We need the housing between a robot's wrist and the palm of its three-finger hand, 40 a year. The wrist adapter's shoulder is z = 0, with the hand's axis in the middle.

The adapter is Ø84, with a Ø71.92 spigot 11 mm high and six radial M4 threads at z = 6, spaced by 60° from 0°, with the fourth 10° out of step at 190°. The palm lies on top at z = 70. It brings six M2.5 screws, in pairs 8 mm either side of 0°, 120° and 240° at 38.2 mm from the axis, and two Ø3 dowels on Ø78 at 120° and 240°.

The fingers stand at (19, 33), (19, −33) and (−38, 0). Gears of Ø24 turn under the first two, between z = 59 and 64. A Ø22 motor hangs at (19, 11) from z = 53 to −3. A Ø70 circuit board needs three screws on Ø61 at 0°, 120° and 240°, near z = 15.

A level hand holds 2.5 kg at z = 144, and the wrist twists it with up to 19 N m. It should stay slim between objects.

The base is round and the palm three-cornered. I turn the body as a cone from aluminium 6061-T6 and then mill the outside to a triangle round the finger axes, with corners of 23 mm radius. That is slimmer than a full cylinder round the same fingers. Nickel plating finishes it.

Inside, a Ø72 bore takes the board with 1 mm all round and leaves 6 mm at the flat sides. The gears reach 50 mm from the axis, beyond that bore, so each corner is hollowed to 18 mm radius from the top. This leaves 5 mm of wall there.

A 3 mm floor at z = 12 to 15 carries the board. It has a Ø52 opening for leads, and a Ø24 cut-out lets the motor through.

Six countersunk M4 screws hold the base to the adapter from the side, so nothing stands out. They are sheared where the bore meets the spigot, 36 mm from the axis, so the twist puts 19 / (6 × 0.036) = 88 N on each. The odd screw lets the hand go on one way only.

CAD program (CadQuery, mm):

```python
"""Hand body. Here z counts from the centre of the wrist's ball, so the adapter's shoulder lies at z = 150."""

import math
import cadquery as cq

BALL_TO_HAND = 150
PITCH = {2.5: 0.45}
CLEARANCE = {4: 4.5}
SUNK_HEAD = 2.24  # ISO 10642 head, in thread diameters
LEAD_IN = 0.5
POST_ANGLES = (0, 120, 240)
DOWEL_DEPTH = 5.5
HAND_BOARD_CIRCLE = 61
HAND_BASE, HAND_BASE_HEIGHT, HAND_BORE, HAND_CONE_TOP = 84, 12, 72, 188
HAND_RING_Z, HAND_RING_ANGLES = BALL_TO_HAND + 6, range(0, 360, 60)
HAND_FLOOR = 165
HAND_OPENING = 52
HAND_WALL = 3
HAND_CORNER = 23
PALM_Z = 220
FINGER_ROOTS = ((19, 33), (19, -33), (-38, 0))
PALM_SCREW_RADIUS, PALM_SCREW_SPREAD = 38.2, 8
PALM_DOWEL = 3
PALM_DOWEL_CIRCLE = 78
PINION = (19, 11)
SPREAD_MOTOR = 22
SPREAD_BAY = SPREAD_MOTOR + 2


def polar(diameter, angle):
    return diameter / 2 * math.cos(math.radians(angle)), diameter / 2 * math.sin(math.radians(angle))


def ring(diameter, angles):
    """Points on a bolt circle about z."""
    return [polar(diameter, a) for a in angles]


def keyed(angles):
    """A bolt circle with one hole out of step, so that the joint goes together one way only."""
    return [a + 10 * (k == 3) for k, a in enumerate(angles)]


def drill(body, points, z, diameter, depth):
    """Upright holes whose mouths lie at height z."""
    return body.copyWorkplane(cq.Workplane("XY", origin=(0, 0, z))).pushPoints(points).hole(diameter, depth)


def tap(body, points, z, size, grip):
    """Blind threads for screws that go in by `grip`, with the core hole below them."""
    body = drill(body, points, z, size - PITCH[size], grip + 4 * PITCH[size])
    return drill(body, points, z, size, grip + 2 * PITCH[size])


def palm_spots():
    spots = []
    for a in POST_ANGLES:
        c, s = math.cos(math.radians(a)), math.sin(math.radians(a))
        for y in (-PALM_SCREW_SPREAD, PALM_SCREW_SPREAD):
            spots.append((PALM_SCREW_RADIUS * c - y * s, PALM_SCREW_RADIUS * s + y * c))
    return spots


def hand_outline(corner, z, height):
    """The triangle of the three finger roots, widened by its corner radius."""
    return cq.Workplane("XY", origin=(0, 0, z)).polyline(FINGER_ROOTS[::-1]).close().offset2D(corner).extrude(height)


def hand_body_outline():
    """Half section of the turned piece, as points (radius, z)."""
    z0, z1, rim = BALL_TO_HAND, BALL_TO_HAND + HAND_BASE_HEIGHT, -FINGER_ROOTS[2][0] + HAND_CORNER + 1
    bore, base, opening = HAND_BORE / 2, (HAND_BASE - 0.4) / 2, HAND_OPENING / 2
    return [(bore, z0 + LEAD_IN), (bore + LEAD_IN, z0), (base - LEAD_IN, z0), (base, z0 + LEAD_IN),
            (base, z1), (HAND_BASE / 2 + 6, z1), (rim, HAND_CONE_TOP), (rim, PALM_Z), (bore, PALM_Z),
            (bore, HAND_FLOOR), (opening, HAND_FLOOR), (opening, z1), (bore, z1)]


body = cq.Workplane("XZ").polyline(hand_body_outline()).close().revolve(360, (0, 0, 0), (0, 1, 0))
body = body.intersect(hand_outline(HAND_CORNER, BALL_TO_HAND, PALM_Z - BALL_TO_HAND))

room = (
    cq.Workplane("XY", origin=(0, 0, PALM_Z))
    .pushPoints(FINGER_ROOTS)
    .circle(HAND_CORNER - HAND_WALL - 2)
    .extrude(HAND_CONE_TOP - PALM_Z)
)
body = body.cut(room)

floor_depth = HAND_FLOOR - BALL_TO_HAND - HAND_BASE_HEIGHT
body = drill(body, [PINION], HAND_FLOOR, SPREAD_BAY, floor_depth)
body = tap(body, palm_spots(), PALM_Z, 2.5, 5)
body = drill(body, ring(PALM_DOWEL_CIRCLE, POST_ANGLES[1:]), PALM_Z, PALM_DOWEL, DOWEL_DEPTH)
body = drill(body, ring(HAND_BOARD_CIRCLE, POST_ANGLES), HAND_FLOOR, 2.5, floor_depth)

for angle in keyed(HAND_RING_ANGLES):
    rim_plane = cq.Plane(
        origin=(*polar(HAND_BASE - 0.4, angle), HAND_RING_Z),
        xDir=(0, 0, 1),
        normal=(*polar(2, angle), 0),
    )
    body = (
        body.copyWorkplane(cq.Workplane(rim_plane))
        .pushPoints([(0, 0)])
        .cskHole(CLEARANCE[4], SUNK_HEAD * 4, 90, depth=8)
    )

result = body
```
